Each sliding door of the wardrobe stands on two wheels, and needs something on the cabinet floor to run on and be steered by. The door weighs 11 kg, so a wheel carries about 55 N.

The wheels are bought: 32 in diameter and 8 wide, with a central groove 3.5 wide and 5 deep. Their axles sit 17 above the floor. The posts at either end are 1,060 apart. The door's centre line is 17.5 behind the floor's front edge, and a second door runs 31 behind the first.

The floor there is teak, 25 thick, and may be cut away by up to 5. Feet and suitcases will knock the thing, and floors get damp. In metal we can only saw and drill; finishing can go out. 400 a year.

The wheel sets the running height. Its groove bottom has a radius of 11, so with the axle at 17 the track must stand 6 above the floor. The wheel's flanges then clear the floor by 1, which means everything beside the rib has to lie flush.

That gives an upside-down T: a rib 3 wide and 6 high in the 3.5 groove, on a flange 20 wide and 2.5 thick that is let into the floor. The rib's top corners are bevelled by 0.5 to lead the wheels on.

It is 6063-T6 aluminium, bought as an extruded section, because we can only saw and drill. It is cut to 1,059, so 0.5 is free at each post, and anodised 15 µm against damp and wear.

Four 3 mm screws hold it, countersunk flush 5.5 off the centre line. There their 6 mm heads clear the rib by 1 and the flange's edge by 1.5.

CAD program (FreeCAD, mm):

```python
"""Track. An extruded rib on a flange, which lies flush in the floor."""

import FreeCAD as App
import Part
from FreeCAD import Vector

PLAY = 0.5
SMALL_D = 3
CLEARANCE = {4: 4.5, 3.5: 4, 3: 3.4}
WIDTH = 1150
POST_W = 45
OPEN = WIDTH / 2 - POST_W
RIB_W, RIB_H, TRACK_W, TRACK_T = 3, 6, 20, 2.5
TRACK_SCREWS = [(x, 5.5) for x in (-480, -160, 160, 480)]
TRACK_HALF = [(TRACK_W / 2, -TRACK_T), (TRACK_W / 2, 0), (RIB_W / 2, 0), (RIB_W / 2, RIB_H - PLAY), (RIB_W / 2 - PLAY, RIB_H)]
TRACK_SECTION = TRACK_HALF + [(-y, z) for y, z in reversed(TRACK_HALF)]

half_length = OPEN - PLAY
points = [Vector(-half_length, y, z) for y, z in TRACK_SECTION]
section = Part.Face(Part.makePolygon(points + points[:1]))
track = section.extrude(Vector(2 * half_length, 0, 0))

hole_r = CLEARANCE[SMALL_D] / 2
sink = SMALL_D - hole_r  # depth of the 90 degree countersink
for x, y in TRACK_SCREWS:
    track = track.cut(Part.makeCylinder(hole_r, TRACK_T, Vector(x, y, -TRACK_T)))
    track = track.cut(Part.makeCone(hole_r, SMALL_D, sink, Vector(x, y, -sink)))

result = track
Part.show(result)
```
